The sliding jaw of a two-jaw air gripper carries the customer's finger. We use 3,000 a year, greased, in dry halls. Datum: gripper's centre, jaw closed; z up from the body's lower face.

It slides 2 mm outward in an aluminium channel ending at x 32.5: 10.2 wide (11.8 between grooves), 11 deep, three grooves a side at z 2.5, 6.2 and 9.9, 14.8 across, bottoms 0.56 wide, flanks 15°.

A wedge, 5 high and 7.9 wide with a 3.5 web, rooted at its top in a rod of 6.95 diameter, moves it by going 4.8 down from z 11. There its core ends at x 4.38 and its wing's faces lie at x 7.44 and 10.73, leaning 24° inward going down. The opposite jaw mirrors this at x 0. A cover reaches x 11, z 0.6.

Fingers bolt on at z −1 with two M3, 12 apart about x 22, in 5 H7 seats. Loads: 190 N along x, 60 below that face, or 500 N down.

Sliding under a tilting load asks for hard, true flanks, so I mill the jaw from 16MnCr5, case harden it and grind the ribs. The gaps between ribs are 1.5 mm deep and open enough for a flat wheel 2.5 mm thick, tilted with the flank. At 31 mm long, the jaw stays 0.5 mm inside the channel when closed.

The slanted T-slot is milled before hardening, because no wheel reaches into it. It is 8.1 mm wide with a 4.1 mm neck, and has 0.06 mm of play on each working face. Its lips hook behind the wing, which pulls the jaw shut by them.

The finger pad is 20 mm long. With 190 N at 60 mm, the inner screw sees about 190 × 60/16 = 710 N, which M3 carries in the 5.5 mm of thread beyond its seat. The threads are kept free of the case. Inward of the pad the underside steps up to z 0.9, 0.3 mm clear of the cover. Small bevels at the inner end help it into the channel.

CAD program (build123d, mm):

```python
"""Base jaw. The origin lies on the inner end, level with the body's jaw-side face."""

from math import cos, radians, tan
from build123d import *

TAP_DRILL = {2: 1.6, 2.5: 2.05, 3: 2.5, 4: 3.3, 5: 4.2}
EDGE = 0.15
LEAD_IN, DRILL_ANGLE = 0.3, 118
GUIDE_H = 17
CHANNEL_DEPTH = 11
JAW_W, RIB_SPAN = 10, 14.6
RIB_MIDDLE, RIB_FLANK = 6.2, 15
RIB_PITCH, RIB_TIP, RIB_FOOT = 3.7, 0.55, 0.8  # wide, shallow gaps between the ribs take a wheel 2.5 thick
RIB_Z = [RIB_MIDDLE + k * RIB_PITCH for k in (-1, 0, 1)]
GUIDE_GAP = 0.1  # at the faces that carry nothing
WEDGE_ANGLE = 24
SLOPE = tan(radians(WEDGE_ANGLE))
WEDGE_W = 7.9
WEB_W = 3.5
WEB_GAP = 0.3  # keeps the jaw's lips off the corner that the wheel leaves
CORE_FACE, HOOK_FACE, WING_FACE = 4, 6.8, 9.8  # square to the slope, from the rod's root
WING_PLAY = 0.06  # on each face: the T-slot is milled to size soft and not eroded
JAW_PROUD = 1
JAW_L, JAW_INNER = 31, 1  # the inner end lies so far from the centre when closed
JAW_TOP = CHANNEL_DEPTH - GUIDE_GAP
PAD_L, JAW_STEP_Z = 20, 0.9
FINGER_PITCH, FINGER_SEAT_D, FINGER_SEAT_DEPTH = 12, 5, 2  # 5 H7 for centring sleeves
FINGER_THREAD, FINGER_DRILL = 7.5, 9  # M3
FINGER_HOLES = [(JAW_L - PAD_L / 2 + s * FINGER_PITCH / 2, 0) for s in (-1, 1)]
T_SLOT_W, T_NECK_W = WEDGE_W + 2 * GUIDE_GAP, WEB_W + 2 * WEB_GAP
T_LEAD_R, T_LEAD_DEPTH = 0.7, 0.6


def bevelled(length, width, along, across):
    """Corners of a centred rectangle with bevelled corners, counter-clockwise."""
    x, y = length / 2, width / 2
    return [(s * u, s * v) for s in (1, -1) for u, v in ((along - x, -y), (x - along, -y), (x, across - y), (x, y - across))]


JAW_OUTLINE = bevelled(JAW_L, RIB_SPAN, LEAD_IN, LEAD_IN)
HANGING = (Align.CENTER, Align.CENTER, Align.MAX)


def below(z, points):
    """Places for holes that enter from below at height z."""
    return [Location((x, y, z), (180, 0, 0)) for x, y in points]


def drill_point(d, angle=DRILL_ANGLE):
    return d / 2 / tan(radians(angle / 2))


def holes(places, d, depth, mouth=EDGE):
    """Holes with a chamfered mouth."""
    with Locations(*places):
        Cylinder(d / 2, depth, align=HANGING, mode=Mode.SUBTRACT)
        if mouth:
            Cone(d / 2, d / 2 + mouth, mouth, align=HANGING, mode=Mode.SUBTRACT)


def drilled(places, d, depth):
    """Blind holes that end in the drill's point."""
    holes(places, d, depth, mouth=0)
    with Locations(*places), Locations((0, 0, -depth)):
        Cone(0, d / 2, drill_point(d), align=HANGING, mode=Mode.SUBTRACT)


def tapped(places, size, thread, drill, mouth=EDGE):
    """Metric tapped holes, with the tap drill running on below the thread."""
    holes(places, size, thread, mouth)
    drilled(places, TAP_DRILL[size], drill)


def rib_half(y, play=0):
    """Half the thickness of a rib at the distance y from the jaw's middle."""
    return RIB_TIP / 2 + (RIB_SPAN / 2 - y) * tan(radians(RIB_FLANK)) + play / cos(radians(RIB_FLANK))


def flank_foot(z, up):
    """How far from the core the upper (1) or lower (-1) flank of the rib at z begins."""
    return 0 if z == RIB_Z[-1 if up > 0 else 0] else RIB_FOOT


def guide_section(core, span, bottom, top, play=0):
    """Outline (y, z) of a jaw or of its channel, with three ribs a side."""
    side = [(core / 2, bottom)]
    for z in RIB_Z:
        for y, up in ((core / 2 + flank_foot(z, -1), -1), (span / 2, -1), (span / 2, 1), (core / 2 + flank_foot(z, 1), 1)):
            side.append((y, z + up * rib_half(y, play)))
    side.append((core / 2, top))
    return side + [(-y, z) for y, z in reversed(side)]


def slope_x(face, z):
    """x of a slanted face of the wedge at the height z above the rod's root."""
    return face / cos(radians(WEDGE_ANGLE)) + z * SLOPE


def slanted_band(inner, outer, depth):
    """Outline (x, z) between two slanted faces, from the rod's root downward."""
    return [(slope_x(face, z), z) for face, z in ((inner, -depth), (outer, -depth), (outer, 0), (inner, 0))]


def t_slot_lead_in():
    """Centre x, length and width of the chamfered mouth where the T-slot opens in the jaw's step."""
    near, far = (slope_x(face, JAW_STEP_Z - CHANNEL_DEPTH) - JAW_INNER for face in (HOOK_FACE - WING_PLAY, WING_FACE + WING_PLAY))
    return (near + far) / 2, far - near + 2 * LEAD_IN, T_SLOT_W + 2 * LEAD_IN


with BuildPart() as jaw:
    # Three ribs a side, ground on every flank
    with BuildSketch(Plane.YZ):
        Polygon(*guide_section(JAW_W, RIB_SPAN, -JAW_PROUD, GUIDE_H), align=None)
    extrude(amount=JAW_L)

    # Lead-ins on flanks and tips at the end that enters the guide
    chamfer(jaw.edges().group_by(Axis.X)[0].filter_by(Axis.Y, reverse=True), LEAD_IN)

    # Back, and bevelled rib tips
    with BuildSketch(), Locations((JAW_L / 2, 0)):
        Polygon(*JAW_OUTLINE, align=None)
    extrude(amount=JAW_TOP, both=True, mode=Mode.INTERSECT)

    # Step that passes over the cover plate
    with Locations((0, 0, JAW_STEP_Z)):
        Box(JAW_L - PAD_L, JAW_W, JAW_STEP_Z + JAW_PROUD, align=(Align.MIN, Align.CENTER, Align.MAX), mode=Mode.SUBTRACT)

    # Slanted T-slot: room for the wedge's core, its web and its wing
    for inner, outer, width in ((0, CORE_FACE + GUIDE_GAP, T_SLOT_W),
                                (0, HOOK_FACE, T_NECK_W),
                                (HOOK_FACE - WING_PLAY, WING_FACE + WING_PLAY, T_SLOT_W)):
        with BuildSketch(Plane.XZ):
            with Locations((-JAW_INNER, CHANNEL_DEPTH)):
                Polygon(*slanted_band(inner, outer, CHANNEL_DEPTH), align=None)
        extrude(amount=width / 2, both=True, mode=Mode.SUBTRACT)
    x, length, width = t_slot_lead_in()
    with BuildSketch(Plane.XY.offset(JAW_STEP_Z)), Locations((x, 0)):
        RectangleRounded(length, width, T_LEAD_R)
    extrude(amount=T_LEAD_DEPTH, taper=45, mode=Mode.SUBTRACT)

    # Finger threads, kept free of the case, under their sleeve seats
    tapped(below(-JAW_PROUD, FINGER_HOLES), 3, FINGER_THREAD, FINGER_DRILL, mouth=0)
    holes(below(-JAW_PROUD, FINGER_HOLES), FINGER_SEAT_D, FINGER_SEAT_DEPTH, LEAD_IN)

result = jaw.part
```
